The belt wheels in our robot's arms have a rim on one side only. The other side is open, and the belt would climb off there. Please close it.

The wheel is 49.8 mm across its teeth. The belt on it is 10 mm wide, and its back reaches 26.9 mm from the axis. On the open side the wheel has a hub of 29 mm, standing 1.5 mm out of the face, and three M3 threads at 18 mm from the axis, evenly spaced. The belt only leans on the part lightly, but it does so at every stroke.

A guide rail ends 35 mm from the wheel's axis, so stay inside that. A tube passes 9 mm from the wheel's open face; screw heads have to fit there too. Oil mist is in the air. Each robot has four such wheels, which makes 1,200 a year.

A flat ring is enough. It has to stand higher than the belt's back at 26.9 mm, so I make it 56 mm across. That is 1.1 mm over the belt, and 7 mm short of the rail.

The hole is 29.4 mm and drops over the hub, which centres the ring. The three screw holes are 3.4 mm and needn't locate anything.

It is cut from 1.52 mm sheet, DC01. With the hub 1.5 mm high the two finish level. Button heads of M3 add 1.7 mm, so about 5.8 mm stay free to the tube. The ring stands only 3.1 mm out from the teeth, and at that reach thin sheet doesn't bend under a belt that leans on it.

After cutting, the rings are tumbled, since a burr on the inner side would saw at the belt's edge. Zinc plating keeps off the rust.

The part in OpenSCAD (millimetres):

```openscad
// Wheel flange.

$fn = 96;

eps = 0.01;

CLEARANCE = 3.4;  // M3

WHEEL_FLANGE = 56;
WHEEL_TREAD = [5.5, 17.5];
WHEEL_HUB = 29;
WHEEL_FLANGE_T = 1.52;
WHEEL_FLANGE_SCREWS_R = 18;

translate([0, 0, WHEEL_TREAD[1]])
    linear_extrude(WHEEL_FLANGE_T)
        difference() {
            circle(d = WHEEL_FLANGE);
            circle(d = WHEEL_HUB + 0.4);
            for (a = [0, 120, 240])
                rotate(a)
                    translate([WHEEL_FLANGE_SCREWS_R, 0])
                        circle(d = CLEARANCE);
        }
```
